- The bottom ring of a two-ring stem seal on a vacuum valve.
- It lies on the flat floor of a round box, 13.8 mm in diameter, round a 9.94 mm stem that turns through 90°.
- The upper ring's flat underside starts 1.0 mm above the box's floor. That ring is 1.6 mm thick, and its underside may be shaped to suit this one.
- A threaded gland presses the upper ring down. The pair must turn this push into pressure on both stem and box wall, and allow retightening as it wears.
- Sees vacuum or 0.6 MPa, water and alcohol vapour, -20 to 150 °C in use, and bakes at 100 °C.
- One per valve, 5,000 a year.

A flat ring pressed from above pushes only weakly sideways, so this ring carries a ridge that wedges the upper one open.

The ridge is 0.7 mm high with 45° flanks, centred in the ring's 1.9 mm wall at a radius of 5.95 mm. It enters a matching groove in the upper ring and drives one lip against the stem and the other against the wall.

The flat part is 0.8 mm thick. The upper ring's underside is at 1.0 mm, so the flats stand 0.2 mm apart and the gland's force goes through the flanks.

PTFE gives low friction on the turning stem and stands the vapours, the bake and the 150 °C in use, being good to about 260 °C. The ring is turned to 13.8 mm outside and 10 mm bore. The ridge's base is 1.4 mm wide and leaves a 0.25 mm land on each side, so neither rim is a feather edge.

The part in FreeCAD (millimetres):

```python
"""Lower packing."""

import FreeCAD as App
import Part
from FreeCAD import Vector

STEM_D = 10
BOX_D = 13.8
LOWER_PACKING_T = 0.8
VEE = 0.7
VEE_R = (STEM_D + BOX_D) / 4

height = LOWER_PACKING_T

profile = Part.makePolygon([
    Vector(STEM_D / 2, 0, 0),
    Vector(BOX_D / 2, 0, 0),
    Vector(BOX_D / 2, 0, height),
    Vector(VEE_R + VEE, 0, height),
    Vector(VEE_R, 0, height + VEE),
    Vector(VEE_R - VEE, 0, height),
    Vector(STEM_D / 2, 0, height),
    Vector(STEM_D / 2, 0, 0),
])

result = Part.Face(profile).revolve(Vector(0, 0, 0), Vector(0, 0, 1), 360)
Part.show(result)
```
